We need the pin on which a drone's arm folds down by 90°. Measure from the middle of the fork that holds it. The near cheek runs from 13.8 to 20.5 mm, with a 10 mm bore and a slot 11.1 mm wide and 2 mm deep across its outer face. The far cheek runs from -13.5 to -20.5 mm, with a 6 mm bore. Between them sits the arm's lug with two flanged plastic bushes, 6 mm bore and 8 mm long, 27 mm over the flanges.

Five disc springs (6.2 mm bore, 5 mm high when free) go outside the far cheek, under a 9 mm washer with a 4.3 mm hole. Pressed to 4 mm they pull 600 N. That pull must clamp the bush flanges for friction, and it must come out right without adjustment. The pin must not turn. In flight the arm pulls on it with 1 kN. Outdoor use, 1,200 a year.

The pin has to do three jobs: carry 1 kN, stay still in the fork, and set the spring force by its own length.

- **Force.** A 10 mm collar passes through the near cheek and bears on the bush flange. From its face to the tip is 38 mm, which ends 4 mm beyond the far cheek. A screw tightened on that end leaves the springs exactly 4 mm.
- **Turning.** The head is an 11 mm hexagon lying in the slot. It keeps 0.7 mm of room beneath, so the collar can follow as the flanges wear.
- **Strength.** Each bush loads the 6 mm shank with 500 N, at most 7.5 mm from the middle of its cheek. With the 3.3 mm bore that is about 200 MPa.

It is turned from hexagon bar, which leaves the head's flats ready made. The steel is 420 stainless, hardened to 48 HRC and ground, because the plastic bushes run on it. The M4 thread is 10 mm deep, and the head is hollowed 7.5 mm wide to save weight.

CAD program (CadQuery, mm):

```python
"""Hinge pin."""

import math
import cadquery as cq

PITCH = {2.5: 0.45, 3: 0.5, 4: 0.7, 5: 0.8}
LEAD_IN = 0.3
BRACKET_HALF = 20.5
FORK_HALF = 13.5
PIN_D = 6
PIN_COLLAR, PIN_HEX, PIN_HEAD, PIN_THREAD, PIN_HOLLOW = 10, 11, 2.2, 10, (7.5, 6)
KEY_DEPTH, KEY_GAP = 2, 0.7  # the slot that keeps the pin's head from turning, and the room under the head for wear
DISC_COUNT = 5
DISC_FITTED = 0.8
PIN_PROUD = DISC_COUNT * DISC_FITTED  # the screw is tightened on the pin's end, so this length sets the friction

PIN_TIP, PIN_NECK = -FORK_HALF - BRACKET_HALF - PIN_PROUD, BRACKET_HALF - KEY_DEPTH + KEY_GAP - FORK_HALF  # from the collar's face
PIN_PROFILE = [(0, PIN_TIP), (PIN_D / 2 - LEAD_IN, PIN_TIP), (PIN_D / 2 - 0.015, PIN_TIP + LEAD_IN), (PIN_D / 2 - 0.015, 0), (PIN_COLLAR / 2 - LEAD_IN, 0), (PIN_COLLAR / 2 - 0.015, LEAD_IN), (PIN_COLLAR / 2 - 0.015, PIN_NECK),
               (PIN_HEX / 2 + 1, PIN_NECK), (PIN_HEX / 2 + 1, PIN_NECK + PIN_HEAD - 0.6), (PIN_HEX / 2, PIN_NECK + PIN_HEAD), (0, PIN_NECK + PIN_HEAD)]


def make_hinge_pin():
    """The disc springs under its washer draw the collar against one bush's flange, and the other flange against the far cheek."""
    hexagon = (
        cq.Workplane("XY", origin=(0, 0, PIN_TIP))
        .polygon(6, PIN_HEX / math.cos(math.pi / 6))
        .extrude(PIN_NECK + PIN_HEAD - PIN_TIP)
    )
    return (
        cq.Workplane("XZ")
        .polyline(PIN_PROFILE)
        .close()
        .revolve(360, (0, 0, 0), (0, 1, 0))
        .intersect(hexagon)
        .faces("<Z")
        .workplane(origin=(0, 0, PIN_TIP))
        .hole(4, PIN_THREAD)
        .faces("<Z")
        .workplane(origin=(0, 0, PIN_TIP))
        .hole(4 - PITCH[4])
        .faces(">Z")
        .workplane(origin=(0, 0, PIN_NECK + PIN_HEAD))
        .hole(*PIN_HOLLOW)
    )


result = make_hinge_pin()
```
